This part is the front of a 60 mm planetary gearhead. It bolts to the customer's machine and carries the output shaft's bearings. 300 are needed a year.

From the mounting face, z = 0, rearward positive, angles from x with y up:

- Machine: 40 h7 spigot reaching to z = -3; four M5 screws on a 52 mm circle at 45°, 135°, 225° and 315°, 8 mm of thread.
- Two ball bearings, 35 mm outside and 10 mm wide, at z = -2.5 to 7.5 and 9 to 19. A 35 x 1.5 bore circlip between them takes thrust both ways.
- Ring-gear barrel: 60 mm outside, 54 mm bore, front end at z = 10.5. Two radial 3 x 8 dowels cross the joint at z = 15, at -90° and 30°; each lies 3 mm in the barrel. The barrel is first bonded to the flange with anaerobic retaining compound, and the dowel holes are then reamed through both.
- Loads: 26 N m running, 37.5 N m held; 710 N on the front bearing, 470 N on the rear one.
- Grease must not leak through the screw holes.

Both bearings have the same outside diameter, so one straight 34.99 mm bore runs right through and can be finished in a single setting. That keeps the closely spaced seats in line. Only the circlip's 37 mm groove, 1.6 mm wide, interrupts it.

The part is turned from 6061-T6, then drilled and tapped. The flange is 10.5 mm thick because a tapped M5 hole needs about 10.1 mm with its drill point; it stays blind and keeps the grease in.

Behind the flange a 53.97 mm register slides into the barrel with 0.03 mm of play. There is 9.5 mm of metal between bearing and barrel, and nothing squeezes the seat. The dowel holes are 6 mm deep, 1 mm more than the pins need, and still end over 2.5 mm from the bearing. Held torque puts 37.5/(4 x 0.026) = 360 N across each M5 screw.

The model, in CadQuery:

```python
"""Output flange."""

import math
import cadquery as cq

EDGE = 0.4
SLIP = 0.03
UNDERSIZE = 0.03
M7 = 0.01
PITCH = {2.5: 0.45, 3: 0.5, 4: 0.7, 5: 0.8, 14: 1, 16: 1.5}
DRILL_POINT, JIG_DRILL_POINT = 140, 118
QUARTERS = (0, 90, 180, 270)
B6003 = (17, 35, 10, 21.6)
CLIP_35 = (37, 1.5, 3.4, 5.4, 2.5)
CLIP_PLAY = 0.1
BARREL_D, FLANGE_T, SPIGOT_D, SPIGOT_H = 60, 10.5, 40, 3
MOUNT_PCD, MOUNT_THREAD, MOUNT_THREAD_L, MOUNT_SINK_D = 52, 5, 8, 5.8
BEARING_SUNK = 0.5
REGISTER_D = 54  # the barrel's bore; the register slides into it, so nothing squeezes the bearing inside
DOWEL_D, DOWEL_L, DOWEL_Y, DOWEL_TURNS = 3, 8, 15, (-90, 30)  # angles from +x: one from below, one 30 degrees above x
FRONT_BEARING_Y = BEARING_SUNK - SPIGOT_H
SPACER_Y = FRONT_BEARING_Y + B6003[2]
REAR_BEARING_Y = SPACER_Y + CLIP_35[1]
OUT_BOSS_Y = REAR_BEARING_Y + B6003[2]


def point_length(d, angle=DRILL_POINT):
    return d / 2 / math.tan(math.radians(angle / 2))


def drilled_depth(thread, depth):
    return depth + 1.5 * PITCH[thread] + 0.1


def blind_hole(d, depth, drill, drilled, angle=DRILL_POINT):
    """A hole from z = 0 up, tapped or reamed to d, with the drill's run-on and point beyond it."""
    drilling = (
        cq.Workplane("XZ")
        .polyline([(0, 0), (drill / 2, 0), (drill / 2, drilled), (0, drilled + point_length(drill, angle))])
        .close()
        .revolve(360, (0, 0, 0), (0, 1, 0))
    )
    return cq.Workplane("XY").circle(d / 2).extrude(depth).union(drilling)


def tapped_hole(thread, depth):
    return blind_hole(thread, depth, round(thread - PITCH[thread], 2), drilled_depth(thread, depth))


def reamed_hole(d, depth):
    return blind_hole(d - UNDERSIZE, depth, d - 0.2, depth, JIG_DRILL_POINT)


SPIGOT_R, BARREL_R = SPIGOT_D / 2, BARREL_D / 2
REGISTER_R, BORE_R = (REGISTER_D - SLIP) / 2, (B6003[1] - M7) / 2
DOWEL_DEPTH = DOWEL_L - (BARREL_D - REGISTER_D) / 2 + 1

flange = (
    cq.Workplane("XZ")
    .polyline([
        (SPIGOT_R - EDGE, -SPIGOT_H),
        (SPIGOT_R, -SPIGOT_H + EDGE),
        (SPIGOT_R, 0),
        (BARREL_R - EDGE, 0),
        (BARREL_R, EDGE),
        (BARREL_R, FLANGE_T - EDGE),
        (BARREL_R - EDGE, FLANGE_T),
        (REGISTER_R, FLANGE_T),
        (REGISTER_R, OUT_BOSS_Y - EDGE),
        (REGISTER_R - EDGE, OUT_BOSS_Y),
        (BORE_R + EDGE, OUT_BOSS_Y),
        (BORE_R, OUT_BOSS_Y - EDGE),
        (BORE_R, -SPIGOT_H + EDGE),
        (BORE_R + EDGE, -SPIGOT_H),
    ])
    .close()
    .revolve(360, (0, 0, 0), (0, 1, 0))
)

clip_groove = (
    cq.Workplane("XY")
    .workplane(offset=SPACER_Y - CLIP_PLAY / 2)
    .circle(CLIP_35[0] / 2)
    .extrude(CLIP_35[1] + CLIP_PLAY)
)
flange = flange.cut(clip_groove)

sink = cq.Workplane(obj=cq.Solid.makeCone(MOUNT_SINK_D / 2, 0, MOUNT_SINK_D / 2))
mount_hole = tapped_hole(MOUNT_THREAD, MOUNT_THREAD_L).union(sink).translate((MOUNT_PCD / 2, 0, 0))
for turn in QUARTERS:
    flange = flange.cut(mount_hole.rotate((0, 0, 0), (0, 0, 1), 45 + turn))

# reamed through the bonded barrel; each piece has its own hole
dowel_hole = (
    reamed_hole(DOWEL_D, DOWEL_DEPTH)
    .rotate((0, 0, 0), (0, 1, 0), -90)
    .translate((REGISTER_D / 2, 0, DOWEL_Y))
)
for turn in DOWEL_TURNS:
    flange = flange.cut(dowel_hole.rotate((0, 0, 0), (0, 0, 1), turn))

result = flange
```
